This part carries the nose roller of a small classroom robot under its 1.6 mm circuit board. Take the board's underside, straight above the roller's axis, as datum. The axis lies 8.8 mm below, and the floor 14.9 mm below. The roller is 12.2 mm across at its crown and 23 mm between shoulders, with 2.6 mm acetal pins, 30 mm over their ends. It must go in by hand from below and turn freely.

The board has two 3.2 mm holes, 8 mm either side of centre and 5.6 mm behind the axis, and two 1.4 mm holes on the centre line, 2.9 and 10.1 mm behind it. Sensors start 14 mm behind the axis. Headlight leads stand 0.8 mm out of the board's underside, 11.8 mm behind the axis and from 13.5 mm either side of centre outwards. A child's hand can put 48 N on the roller, upwards. We need 60,000 a year, for indoor floors.

The roller has to snap in and then carry 48 N, so I mould the bracket in PA6, which bends without cracking and runs well against acetal.

Each cheek has a 2.85 mm seat above a 1.9 mm throat. A 1 mm slit over the seat lets the prongs spring by 0.7 mm in all. That strains them about 2.4 % if they share it, or 4.7 % if the front one does it all. Pressing the nose drives the pins up into the seats, away from the throat: 24 N on 1.6 x 2.3 mm beside the slit is 6.5 MPa.

A wall behind the axis ties the cheeks together and arches about 0.4 mm clear of the crown. Two 2.9 x 9.5 mm tapping screws from above enter 8.3 mm bosses, which cover their points and taper to clear the roller. Two 1.2 mm pegs place the bracket before it is screwed. They are 1.2 mm high, so they stay inside the board.

CAD program (CadQuery, mm):

```python
"""Roller bracket. z = 0 bears on the board's underside, and the roller's axle lies below the x axis."""

import math
import cadquery as cq

SIDES = (1, -1)  # left, right
DRAFT = 0.75  # degrees, on the mouldings
ROOT_R = 0.4  # in the mouldings' inside corners
LEAN = math.tan(math.radians(DRAFT))
MOTOR_H = 10
TYRE_D = 43
AXLE_Z = TYRE_D / 2
BOARD_T = 1.6
DECK = AXLE_Z - MOTOR_H / 2  # the board's top
BELLY = DECK - BOARD_T
TAPPING_L = 9.5  # of the screws in plastics
BOSS_L = TAPPING_L - BOARD_T + 0.4  # so that their points stay inside
PEG_D = 1.2
PEG_H = 1.2
ROLLER_Y = -59.3
ROLLER_D = 12.2
ROLLER_PIN_D = 2.6
ROLLER_Z = ROLLER_D / 2
ROLLER_DROP = BELLY - ROLLER_Z
CHEEK_INNER, CHEEK_OUTER, CHEEK_HALF, CHEEK_H, GUSSET_L = 11.7, 14.1, 3, 10.7, 7
SEAT_PLAY, SEAT_MOUTH, SEAT_THROAT, SEAT_SLIT, SLIT_TOP = 0.25, 1.9, 1.1, 1, 2.5
BRACKET_T, BRACKET_L, BRACKET_CORNER = 1.5, 12.8, 4
ARCH_Y, ARCH_PEAK, ARCH_FOOT, ARCH_R = 0.6, 1.2, 6.6, 11
BRACKET_SCREW_X, BRACKET_SCREW_Y = 8, -53.7
BRACKET_BOSS_D, BRACKET_BOSS_H, BRACKET_TIP_D, BRACKET_PILOT = 5.8, 5.6, 3.8, 2.3
IR_Y = -56.4
BUTTON_Y = -49.2
BRACKET_SCREW_AT = [(s * BRACKET_SCREW_X, BRACKET_SCREW_Y) for s in SIDES]
BRACKET_PEG_Y = (IR_Y, BUTTON_Y)  # an infrared receiver and a button sit on the board's top over the pegs


def roller_seat():
    """The keyhole of a cheek, seen along the axle: a flared mouth, the seat, and a slit that lets the prongs spring."""
    mouth = [(SEAT_MOUTH / 2, -ROLLER_DROP), (SEAT_MOUTH / 2, -ROLLER_DROP - SEAT_THROAT), (ROLLER_PIN_D / 2 + 0.2, -CHEEK_H)]
    outline = [(-y, z) for y, z in mouth] + mouth[::-1]
    return (
        cq.Sketch()
        .polygon(outline + outline[:1])
        .push([(0, -ROLLER_DROP)])
        .circle((ROLLER_PIN_D + SEAT_PLAY) / 2)
        .push([(0, -(SLIT_TOP + ROLLER_DROP) / 2)])
        .slot(ROLLER_DROP - SLIT_TOP - SEAT_SLIT, SEAT_SLIT, angle=90)
        .reset()
        .clean()
    )


screws = [(x, y - ROLLER_Y) for x, y in BRACKET_SCREW_AT]
foot = CHEEK_HALF - CHEEK_H * LEAN

cheek = (
    cq.Sketch()
    .polygon([
        (-CHEEK_HALF, 0), (-foot, -CHEEK_H), (foot, -CHEEK_H), (CHEEK_HALF, -ARCH_FOOT),
        (GUSSET_L, -BRACKET_T), (GUSSET_L, 0), (-CHEEK_HALF, 0),
    ])
    .vertices("<Y")
    .fillet(0.8)
    .reset()
)
cheek_plane = cq.Workplane("YZ", origin=(CHEEK_INNER, 0, 0))
seat = cheek_plane.placeSketch(roller_seat()).extrude(CHEEK_OUTER - CHEEK_INNER)
inner_draft = (  # draft on the cheek's inner face
    cq.Workplane("XZ")
    .polyline([(CHEEK_INNER, 0), (CHEEK_INNER, -CHEEK_H), (CHEEK_INNER + CHEEK_H * LEAN, -CHEEK_H)])
    .close()
    .extrude(GUSSET_L, both=True)
)
bracket = (
    cheek_plane.placeSketch(cheek)
    .extrude(CHEEK_OUTER - CHEEK_INNER)
    .cut(seat)
    .cut(inner_draft)
    .mirror("YZ", union=True)
)

plate = (
    cq.Workplane(origin=(0, ARCH_Y, -BRACKET_T))
    .box(2 * CHEEK_OUTER, BRACKET_L - ARCH_Y, BRACKET_T, centered=(True, False, False))
    .edges("|Z and >Y")
    .chamfer(BRACKET_CORNER)
)
bracket = bracket.union(plate)

# the wall that arches over the roller
arch = (
    cq.Sketch()
    .polygon([(0, -ARCH_PEAK), (-CHEEK_INNER, -ARCH_FOOT), (CHEEK_INNER, -ARCH_FOOT), (0, -ARCH_PEAK)])
    .vertices(">Y")
    .fillet(ARCH_R)
    .reset()
)
wall = (
    cq.Workplane(origin=(0, ARCH_Y + BRACKET_T / 2, 0))
    .rect(2 * CHEEK_INNER + 1, BRACKET_T)
    .extrude(-ARCH_FOOT, taper=DRAFT)
    .cut(cq.Workplane("XZ").placeSketch(arch).extrude(GUSSET_L, both=True))
)
bracket = bracket.union(wall)

bosses = cq.Workplane().pushPoints(screws).circle(BRACKET_BOSS_D / 2).extrude(-BRACKET_BOSS_H, taper=DRAFT)
webs = (  # webs from the bosses to the wall
    cq.Workplane(origin=(0, -BRACKET_BOSS_D / 2, -2 * BRACKET_T))
    .pushPoints(screws)
    .box(BRACKET_BOSS_D - 1, 2.4, 2 * BRACKET_T, centered=(True, True, False))
)
bracket = bracket.union(bosses).union(webs)
bracket = (
    bracket.edges()
    .filter(
        lambda e: e.geomType() == "CIRCLE"
        and abs(e.Center().z + BRACKET_T) < 0.01
        and screws[0][1] <= e.Center().y <= BRACKET_L
    )
    .fillet(ROOT_R)
)

# round the screws' points the bosses taper, to clear the roller
for x, y in screws:
    end = cq.Vector(x, y, -BOSS_L)
    tip = cq.Solid.makeCone(
        BRACKET_TIP_D / 2, BRACKET_BOSS_D / 2 - BRACKET_BOSS_H * LEAN, BOSS_L - BRACKET_BOSS_H, end
    )
    pilot = cq.Solid.makeCone(
        BRACKET_PILOT / 2 + BOSS_L * LEAN / 2, BRACKET_PILOT / 2 - BOSS_L * LEAN / 2, BOSS_L, end
    )
    entry = cq.Solid.makeCone(BRACKET_PILOT / 2 - 0.1, BRACKET_PILOT / 2 + 0.3, 0.4, cq.Vector(x, y, -0.4))
    bracket = bracket.union(tip).cut(pilot).cut(entry)

pegs = (
    cq.Workplane()
    .pushPoints([(0, y - ROLLER_Y) for y in BRACKET_PEG_Y])
    .circle(PEG_D / 2)
    .extrude(PEG_H)
)
bracket = bracket.union(pegs).faces(">Z").edges().chamfer(0.3)

result = bracket
```
